Dirty water rises into a pool robot's filter through a rectangular sleeve that slides up and down by 10 mm in a collar. With the collar's flat top as datum, the sleeve there measures between 126.0 x 31.9 and 125.8 x 31.7 mm, depending on its setting; the collar's top is a land about 2.8 mm wide round a 126.6 x 32.5 mm opening, and the filter basket's flat underside, 133.7 x 39.6 mm outside round a 129.3 x 35.2 mm opening, comes down to 2.8 mm above it. Close both leaks, sleeve to collar and collar to basket, with a part that survives weekly basket removal; 40,000 a year.

One ring can close both leaks if it is soft enough to slide on one side and be squeezed on the other. Closed-cell foam does this with little force and does not soak up dirty water. A flat ring is cut from self-adhesive sheet on a steel-rule die, and sticks to the collar's top, so it stays when the basket is lifted out.

The sheet is 4 mm thick. The basket presses it to 2.8 mm, a squeeze of 30%, which takes up unevenness in both mouldings. It does so over a band 1.4 mm wide, where the basket's underside and the collar's land overlap. The inner edge is 124.3 x 30.2 mm. With the sleeve in the middle of the collar, it presses on it by about 0.7 to 0.85 mm a side, less than a fifth of the ring's width: a wipe that does not hold the sleeve fast. A much lighter one is too little. The sleeve has 0.3 to 0.4 mm of play a side in the collar. An inner edge of 125.5 x 31.4 mm presses on a centred sleeve by only 0.1 to 0.25 mm a side, and when the sleeve sits to one side, a gap of up to about 0.3 mm opens on the other, even with a ring cut true to size. The smaller edge still presses there by 0.3 mm at worst, which leaves room for the die's tolerance. The outer edge matches the basket's underside at 133.7 x 39.6 mm, which makes the ring 4.7 mm wide.

CAD program (CadQuery, mm):

```python
"""Inlet gasket. The collar's top, the brief's datum, lies at z = 43."""

import cadquery as cq

INLET = (122.5, 28.4)
INLET_R = 3
COLLAR_TOP = 43
GASKET, GASKET_T = (0.9, 5.6), 4  # beyond the inlet's opening; it wipes the sleeve, even off centre, and the basket squeezes it by 30%


def inlet_block(more):
    return (
        cq.Workplane("XY", origin=(0, 0, COLLAR_TOP))
        .rect(INLET[0] + 2 * more, INLET[1] + 2 * more)
        .extrude(GASKET_T)
        .edges("|Z")
        .fillet(INLET_R + more)
    )


result = inlet_block(GASKET[1]).cut(inlet_block(GASKET[0]))
```
